- Upright that carries one of three arms of a pallet guide beside a conveyor.
- Heights are from the floor, distances from the lane's centre.
- Below: a steel foot plate, 280 x 100 x 12 mm, centred at 815 mm, its long side across the lane. It lies flat on the floor and has a 12 mm vent hole in its middle.
- Above: a level arm of hollow section, 120 mm high and 60 mm wide, its centre line at 520 mm. It comes outward from the guide's wall at 665 mm, and its end can be cut to suit.
- Load: a truck or the guide's flare pushes a 1,300 kg pallet sideways on steel rollers. At a friction of 0.3 that is 3.8 kN, up to 492 mm high. Near one end a single upright may take it all.
- Dust must not collect inside.
- 48 a year.

The push bends the post across the lane: 3.8 kN x 480 mm above the foot plate is about 1.8 kN m. I take S235 box section, 120 x 60 x 4, with the 120 mm side across the lane. Its modulus that way is about 40,100 mm³, so the stress at the foot is 46 MPa. Turned round, it would be 68 MPa, and the post would bend three times as far.

This section also matches the arm's outline, which settles the corner. Post and arm are both cut at 45 degrees and meet in a mitre. The weld runs round the full section and closes both tubes at the corner, so there is no open end to cap. The one opening left is the foot plate's vent under the post, and the floor covers it, so dust has nowhere to enter.

The post measures 508 mm along its centre line, from the top of the foot plate at 12 mm to the arm's centre line at 520 mm. One square cut and one mitre cut on the saw make the whole piece.

CAD program (OpenSCAD, mm):

```openscad
// Guide post. z = 0 is the top of the foot plate, 12 above the floor; x = 0 is 815 from the lane's centre, and +x points away from the lane.

$fn = 96;

GUIDE_Z = 442;
GUIDE_H = 138;
ARM = [120, 60, 4];
ARM_Z = GUIDE_Z + GUIDE_H - ARM[0] / 2;
ARM_FOOT = [280, 100, 12];
length = ARM_Z - ARM_FOOT[2];
mitre = 45;

w = ARM[0];
h = ARM[1];
wall = ARM[2];

module rounded_rectangle(w, h, r) {
    offset(r = r)
        square([w - 2 * r, h - 2 * r], center = true);
}

module section() {
    difference() {
        rounded_rectangle(w, h, 2 * wall);
        rounded_rectangle(w - 2 * wall, h - 2 * wall, wall);
    }
}

// everything above the sloping top end, which rises towards +x
module mitre_cut() {
    rise = w * tan(mitre);
    rotate([90, 0, 0])
        linear_extrude(2 * h, center = true)
            polygon([
                [-w, length - rise],
                [w, length + rise],
                [w, length + rise + w],
                [-w, length + rise + w]
            ]);
}

difference() {
    linear_extrude(length + w)
        section();
    mitre_cut();
}
```
